A robot arm's elbow turns between two cast cheeks, on a reducer at the left and a thin ball bearing, 90 × 106 × 8 mm, at the right. This part carries the bearing's inner ring from the right cheek, 400 a year. Measured inward from the cheek's outer face, the cheek is 10 mm thick with a 93 mm bore and six M4 threads on a 102 mm circle; the bearing, pressed into the elbow, lies from 13 to 21 mm. The bearing may see 2 kN radially. The elbow's motor, 80 mm across its corners, is fitted and removed along the axis from outside, and the cable harness enters the same way. The reducer already locates the elbow along the axis.

Everything passes through the middle, so this is a thin flanged tube. Its bore is 83 mm, 1.5 mm clear of the motor's corners all round, which leaves a 3.5 mm wall under the bearing.

The seat is 89.97 mm, a sliding fit, and its shoulder stops 0.5 mm short of the ring. The bearing can then find its own place along the axis and doesn't fight the reducer. The 92.92 mm pilot has 0.08 mm play in the cheek, so the sleeve can settle to the reducer's axis before its screws are tightened.

A 110 × 5 mm flange takes six M4. As the pilot has play, the flange holds the sleeve, and the load acts 17 mm from the flange's seat: 2,000 × 17 / 28,600 is about 1.2 MPa in the tube, so 6061 is ample. A 2 mm chamfer at the mouth spares the harness.

It is turned from tube with seat, pilot and flange in one chucking, which keeps them true to each other.

The part in CadQuery (millimetres):

```python
"""Sleeve for the bearing of the elbow's axis, J3. z = 0 is the cheek's outer face and z points outward, so the bearing lies from z = -13 to -21."""

import cadquery as cq

LEAD_IN = 0.5
SLIP = 0.03
CLEARANCE = {3: 3.4, 4: 4.5, 5: 5.5, 6: 6.6}
ARM_PAD = 83
J3_GEAR = dict(od=110, pcd=102, screw=4)
ELBOW_HALF = 70
J3_SUPPORT = dict(bore=90, width=8, reach=ARM_PAD - ELBOW_HALF, gear=J3_GEAR)  # the bearing opposite a reducer; reach: from the sleeve's flange to the bearing
SLEEVE_FLANGE = 5
SLEEVE_WALL = 3.5
SLEEVE_STEP = 3
SLEEVE_PLAY = 0.08


def sleeve_profile(support):
    """Outside from the small end to the flange's back, and the bore."""
    bore = support["bore"]
    fit, pilot, inner = (bore - SLIP) / 2, (bore + SLEEVE_STEP - SLEEVE_PLAY) / 2, bore / 2 - SLEEVE_WALL
    end, shoulder, rim = -support["reach"] - support["width"], LEAD_IN - support["reach"], support["gear"]["od"] / 2
    outside = [(fit - LEAD_IN, end), (fit, end + LEAD_IN), (fit, shoulder), (pilot - LEAD_IN, shoulder), (pilot, shoulder + LEAD_IN), (pilot, 0), (rim, 0), (rim, SLEEVE_FLANGE)]
    return outside, [(inner + 2, SLEEVE_FLANGE), (inner, SLEEVE_FLANGE - 2), (inner, end + 1), (inner + 1, end)]


support = J3_SUPPORT
outside, inside = sleeve_profile(support)

sleeve = (
    cq.Workplane("XZ")
    .polyline(outside + inside)
    .close()
    .revolve(360, (0, 0, 0), (0, 1, 0))
    .faces(">Z")
    .workplane(origin=(0, 0, SLEEVE_FLANGE))
    .polarArray(support["gear"]["pcd"] / 2, 30, 360, 6)
    .hole(CLEARANCE[support["gear"]["screw"]])
)

result = sleeve
```
